A tilting sensor head stands on top of a small teaching robot, and this part carries it. Below are two upright pillars, 24 mm apart across the robot, with M3 threads in their flat tops; the datum lies midway between those tops. The head is 38 mm wide over its end faces, which have M3 threads on the tilt axis. That axis lies 7.1 mm behind the datum and 32.6 above, and pupils want some lower positions as well. All screws are turned by hand and have heads 9.5 mm across. Children pick the robot up by the head: 3.5 N along the tilt axis, and three times that in a jerk. Parcels travel with this part taken off. 20,000 a year.

The head needs an arm at each side that a screw can squeeze, so one strip of sheet bent into a U is enough. It is 41 mm wide outside in 1.5 mm sheet, which leaves the 38 mm for the head.

Each arm is 6.4 mm wide, widens to 10 mm at the base, and follows a 40 mm arc back to the tilt axis. Below the top hole come five more, 5 mm apart; how many of them serve depends on how far the head reaches below its axis. At the worst of them half the lifting load gives 1.75 N x 19.9 mm / 1.45 mm³ = 24 MPa, or 72 in a jerk. Aluminium 5052-H32 yields near 190 MPa and bends well at a 1.5 mm inside radius.

The base is 10 mm deep to seat the 9.5 mm screw heads. Its 3.2 mm slots forgive errors in the pillars' spacing; a 5 mm hole lies between them. A progressive die suits 20,000 a year, and black anodising finishes it.

CAD program (FreeCAD, mm):

```python
"""U-frame."""

import FreeCAD as App
import Part
from FreeCAD import Vector
from math import cos, radians, sin, sqrt

M3_CLEAR = 3.2
SHEET, BEND_R = 1.5, 1.5
BEND = SHEET + BEND_R
FRAME_W, FRAME_D, FRAME_HOLE, FRAME_SLOT = 41, 10, 5, (9.5, 9.6)  # slot: middle, length
ARM_CENTRE, ARM_R, ARM_W, ARM_FLARE = Vector(0, -32.2, 25), 40, 6.4, -6
PIVOT_ANGLE, ARM_HOLES, ARM_HOLE_STEP = 11, 6, 7.2


def polar(radius, angle, centre):
    return centre + Vector(0, radius * cos(radians(angle)), radius * sin(radians(angle)))


PIVOT = polar(ARM_R, PIVOT_ANGLE, ARM_CENTRE)
ARM_HOLE_AT = [polar(ARM_R, PIVOT_ANGLE - k * ARM_HOLE_STEP, ARM_CENTRE) for k in range(ARM_HOLES)]


def rounded(x, bottom, height, radius):
    """A block from -x to x, with its two lower edges along Y rounded."""
    block = Part.makeBox(2 * x, 2 * ARM_R, height - bottom, Vector(-x, -ARM_R, bottom))
    edges = [e for e in block.Edges if e.BoundBox.ZMax < bottom + 0.01 and e.BoundBox.YLength > 1]
    return block.makeFillet(radius, edges)


def channel(width, height):
    """A sheet bent up at both ends, with its underside on 0."""
    x = width / 2
    return rounded(x, 0, height, BEND).cut(rounded(x - SHEET, SHEET, height + 1, BEND_R))


def frame_arm():
    """An arm with the base below its bend, on the YZ plane."""
    rear, front, y = ARM_R + ARM_W / 2, ARM_R - ARM_W / 2, FRAME_D / 2
    back_start, back_end = Vector(0, y, BEND), polar(rear, PIVOT_ANGLE, ARM_CENTRE)
    ahead_start, ahead_end = polar(front, PIVOT_ANGLE, ARM_CENTRE), polar(front, ARM_FLARE, ARM_CENTRE)
    foot = Vector(0, -y, BEND)

    # rear arc, bulging towards +y
    chord = back_end - back_start
    sagitta = rear - sqrt(rear**2 - (chord.Length / 2) ** 2)
    back_mid = (back_start + back_end) * 0.5 + Vector(0, chord.z, -chord.y).normalize() * sagitta

    # flare, tangent to the front arc
    inward = (ARM_CENTRE - ahead_end).normalize()
    chord = foot - ahead_end
    flare_r = chord.dot(chord) / (2 * chord.dot(inward))
    flare_centre = ahead_end + inward * flare_r
    flare_mid = flare_centre + ((ahead_end + foot) * 0.5 - flare_centre).normalize() * flare_r

    arcs = [
        Part.Arc(back_start, back_mid, back_end),
        Part.Arc(back_end, polar(ARM_W / 2, PIVOT_ANGLE + 90, PIVOT), ahead_start),
        Part.Arc(ahead_start, polar(front, (PIVOT_ANGLE + ARM_FLARE) / 2, ARM_CENTRE), ahead_end),
        Part.Arc(ahead_end, flare_mid, foot),
    ]
    base = Part.makePolygon([foot, Vector(0, -y, 0), Vector(0, y, 0), back_start])
    return Part.Face(Part.Wire([a.toShape() for a in arcs] + base.Edges))


def slot(middle, length, width):
    """A slot along X through the sheet."""
    r = width / 2
    x1, x2 = middle - length / 2 + r, middle + length / 2 - r
    outline = [
        Part.LineSegment(Vector(x1, -r, 0), Vector(x2, -r, 0)),
        Part.Arc(Vector(x2, -r, 0), Vector(x2 + r, 0, 0), Vector(x2, r, 0)),
        Part.LineSegment(Vector(x2, r, 0), Vector(x1, r, 0)),
        Part.Arc(Vector(x1, r, 0), Vector(x1 - r, 0, 0), Vector(x1, -r, 0)),
    ]
    return Part.Face(Part.Wire([g.toShape() for g in outline])).extrude(Vector(0, 0, SHEET))


side = Vector(-FRAME_W, 0, 0)
frame = frame_arm().translated(side).extrude(Vector(2 * FRAME_W, 0, 0))
frame = frame.common(channel(FRAME_W, ARM_R))

holes = [Part.makeCylinder(M3_CLEAR / 2, 2 * FRAME_W, at + side, Vector(1, 0, 0)) for at in ARM_HOLE_AT]
holes.append(Part.makeCylinder(FRAME_HOLE / 2, SHEET))
holes += [slot(x, FRAME_SLOT[1], M3_CLEAR) for x in (-FRAME_SLOT[0], FRAME_SLOT[0])]
frame = frame.cut(holes)

result = frame
Part.show(result)
```
